A cabinet door closes on a foam gasket by a quarter-turn latch. This fixed part gives the latch's cam something to pull against, and stops the door when the foam is squeezed enough.

Datum: the inner face of the side wall, and the back of the 3 mm frame in the cabinet's mouth.

- The frame covers the first 11 mm from the wall; beyond that the mouth is open.
- The shut door's inner face must rest 18.5 mm ahead of the datum.
- The cam turns in a plane whose front face is 5 mm behind the datum. Its tip comes within 12 mm of the wall. It needs running clearance.
- Load: a 300 N pull on the door.
- Permanently joined to the cabinet, painted with it.
- 120 a year.

Stop and catch both lie in one horizontal plane, so a single laser-cut profile in 8 mm S235 does both jobs and needs no bending. It is welded in behind the frame.

The foot runs 19.3 mm inward from the wall along the frame's back. It is 4.6 mm deep, which leaves the cam 0.4 mm of clearance. The cam laps it by 7.3 mm.

A nose 8 mm wide reaches forward through the mouth, 0.3 mm beside the frame's edge, to the door's rest at 18.5 mm. So this cut length limits the gasket's squeeze, however hard someone shuts the door. Once let go, the foam pushes the latched door back out by the cam's 0.4 mm of clearance, to 18.9 mm. That misses the 18.5 mm by 0.4 mm, but still squeezes the 21 mm foam by 5.1 mm against the frame's front. To meet it, the foot must become 5 mm deep and the nose end at 18.1 mm: with the door pressed onto the nose the cam still turns with 0.4 mm of clearance, and the foam then pushes the door back to 18.5 mm.

When the door is pulled, the cam presses the foot against the frame, about 4.7 mm beyond its edge, in the open mouth. At 300 N that bends the 8 × 4.6 mm section to 49 MPa. The nose's corners are rounded by 2 mm.

CAD program (FreeCAD, mm):

```python
"""Latch lug."""

import FreeCAD as App
import Part
from FreeCAD import Vector

CABINET_W, CABINET_D, CABINET_SHEET, CABINET_PLATE, DOOR_DEPTH = 470, 376, 2, 3, 14
DOOR_GAP = 3
MOUTH = (13, 16, 15)
DOOR_FACE, DOOR_SHEET = -CABINET_D / 2 - DOOR_DEPTH - DOOR_GAP, 1.5
LATCH_REACH = 25


def make_latch_lug():
    """Welded behind the frame; the door shuts on its nose, and the cam turns behind it.

    The origin lies amid the cabinet's width and depth, at the latch's height; the door is toward -y.
    The brief's datum is at x = 233 (side wall) and y = -185 (back of the frame)."""
    wall, nose, rear = CABINET_W / 2 - CABINET_SHEET, DOOR_FACE + DOOR_SHEET, DOOR_FACE + LATCH_REACH - 0.4
    edge, frame = CABINET_W / 2 - MOUTH[0] - 0.3, CABINET_PLATE - CABINET_D / 2
    points = [(wall, frame), (wall, rear), (edge - 8, rear), (edge - 8, nose), (edge, nose), (edge, frame)]
    profile = Part.makePolygon([Vector(x, y, -4) for x, y in points + points[:1]])
    lug = Part.Face(profile).extrude(Vector(0, 0, 8))

    # upright edges at the nose and the rear corner
    corners = [Vector(x, y, 0) for x, y in points[2:5]]
    rounded = [e for e in lug.Edges if any(e.CenterOfMass.distanceToPoint(c) < 0.01 for c in corners)]
    return lug.makeFillet(2, rounded)


result = make_latch_lug()
Part.show(result)
```
